A drone's main spar, a round tube of 34 mm, crosses its flat deck. This part is the lower half of the clamp that holds it there; a separate upper half closes over the tube.

Datum: the tube's axis.
- Deck surface: 22.5 mm below the axis, parallel to it.
- Two M4 bolts, 22.5 mm to either side of the axis, pass down through both halves and the deck. Each is tightened to 2,500 N.
- The tube must be gripped, never left loose by tolerances.
- A fuel tank leaves a tunnel 64 mm wide, centred on the tube. Along the tube there is room for 14 mm.
- Outdoor use, with engine vibration.
- 600 pieces a year.

The part has to fill the space between a round tube and a flat deck, and pass two bolts. A plain block does that: 56 mm across the tube, 13 mm along it, milled from 6061-T6, tumbled and anodised. The outline and bore are cut in one profile; then two 4.5 mm holes are drilled.

The bore is 34.05 mm, close enough to seat the tube over almost its whole half. The top face stops 0.5 mm below the tube's axis. The halves therefore never meet, and the bolts' force always goes into the tube.

The ends stay full height down to the deck, so each bolt has solid metal round it and the block cannot rock. Between bolt hole and bore 3.2 mm remains, and about as much outside the hole. Under the tube there is 5.5 mm. At 56 mm the block clears the tank by 4 mm on each side.

CAD program (CadQuery, mm):

```python
"""Root clamp, drawn upside down about the tube's axis: the face that stands on the deck is at z = +22.5."""

import cadquery as cq

CLEAR = {2: 2.4, 3: 3.4, 4: 4.5, 5: 5.5, 6: 6.6}  # clearance holes
TUBE_Z = 350
CROSS_D = 34
CLAMP_PLAY, CLAMP_GAP = 0.05, 0.5  # on the diameter; each half stands this far off the split
ROOT_W = 13
ROOT_L = 56
ROOT_BOLT_Y = 22.5
DECK_Z = 325
DECK_T = 2.5
DECK_TOP = DECK_Z + DECK_T

ROOT_H = TUBE_Z - DECK_TOP


def root_half(section):
    """Half of a clamp on the cross tube, from its outline across the tube."""
    below = cq.Workplane("XY", origin=(0, 0, CLAMP_GAP - ROOT_L)).box(
        2 * ROOT_W, 2 * ROOT_L, ROOT_L, centered=(True, True, False)
    )
    return (
        section.circle((CROSS_D + CLAMP_PLAY) / 2)
        .extrude(ROOT_W / 2, both=True)
        .cut(below)
        .faces(">Z")
        .workplane(origin=(0, 0, 0))
        .pushPoints([(0, -ROOT_BOLT_Y), (0, ROOT_BOLT_Y)])
        .hole(CLEAR[4])
    )


result = root_half(cq.Workplane("YZ").rect(ROOT_L, 2 * ROOT_H))
```
